This is the end wall of a welded waste bin that holds wet rubbish; it also carries one of the truck's two lifting pockets.

Heights are from the floor's top, and depths from the middle of the wall.

- The floor is 3.42 mm thick and butts against the wall's inner face. Caster supports 4.76 mm thick lie directly under it near both corners and are welded to this wall.
- The front and rear walls are 2.66 mm thick, with outer faces 305 mm either way. They are clamped outward during welding and stop 3.5 mm short of this wall, or 1 mm where they are grooved.
- A rim rail hooks over the top. Its inside allows a wall 700.7 mm high.
- The pocket is welded on outside, between 422 and 632 mm. It brings 2,900 N upward, about 50 mm out.
- A drain coupling, 56 mm outside and 48.3 mm over its thread, must empty the bin at mid-depth.
- All seams must hold liquid.
- Yearly need: 1,000.

Seams that seal without machined fits call for laps, not butt joints. The wall is 2.66 mm mild steel, laser-cut, with a flange bent inward at each end. The flanges' inner faces are 610 mm apart, so the front and rear walls clamp out against them whatever their exact length. Each flange reaches 28 mm from the wall's outer face, long enough for the press brake to hold.

A skirt runs 8.2 mm below the floor's top. It covers the floor's edge and the 4.76 mm support plates, giving both a face to weld to. The skirt stops short of the bends.

The drain hole is 56.3 mm across, with its centre 24.15 mm above the floor, half the thread's diameter. That puts the bore level with the floor. About 4 mm of wall is left below the hole for the weld bead. The load from the pocket is shared with the rim rail above.

The model, in CadQuery:

```python
"""Right wall."""

import cadquery as cq

WALL_T, SHEET_T, PLATE_T = 2.66, 3.42, 4.76
BEND_R = 3.5
HEEL = BEND_R + SHEET_T
FIT_GAP = 1
CASTER_H = 184
PAD_T = 12.7
DEPTH = 610
HEIGHT = 711
LAP = 28
FLOOR_Z = CASTER_H + PAD_T + PLATE_T  # on pad and outrigger
WALL_Z, RIM_Z = FLOOR_Z + SHEET_T, FLOOR_Z + HEIGHT
WALL_H = RIM_Z - HEEL - WALL_Z
SKIRT_H = SHEET_T + PLATE_T
PIPE_D = 48.3
DRAIN_HOLE = 56.3
DRAIN_UP = PIPE_D / 2  # the bore is level with the floor


def make_left_wall():
    inside = (
        cq.Workplane("XY")
        .box(LAP, DEPTH, WALL_H, centered=(False, True, False))
        .translate((-LAP - WALL_T, 0, 0))
        .edges("|Z and >X")
        .fillet(BEND_R)
    )
    skirt = cq.Workplane("XY").box(
        WALL_T, DEPTH - 2 * (BEND_R + FIT_GAP), SKIRT_H
    ).translate((-WALL_T / 2, 0, -SKIRT_H / 2))
    return (
        cq.Workplane("XY")
        .box(LAP, DEPTH + 2 * WALL_T, WALL_H, centered=(False, True, False))
        .translate((-LAP, 0, 0))
        .edges("|Z and >X")
        .fillet(BEND_R + WALL_T)
        .cut(inside)
        .union(skirt)
    )


# locates the drain coupling, which stops on the floor's edge
drain = (
    cq.Workplane("YZ")
    .center(0, DRAIN_UP)
    .circle(DRAIN_HOLE / 2)
    .extrude(LAP, both=True)
)

result = make_left_wall().cut(drain)
```
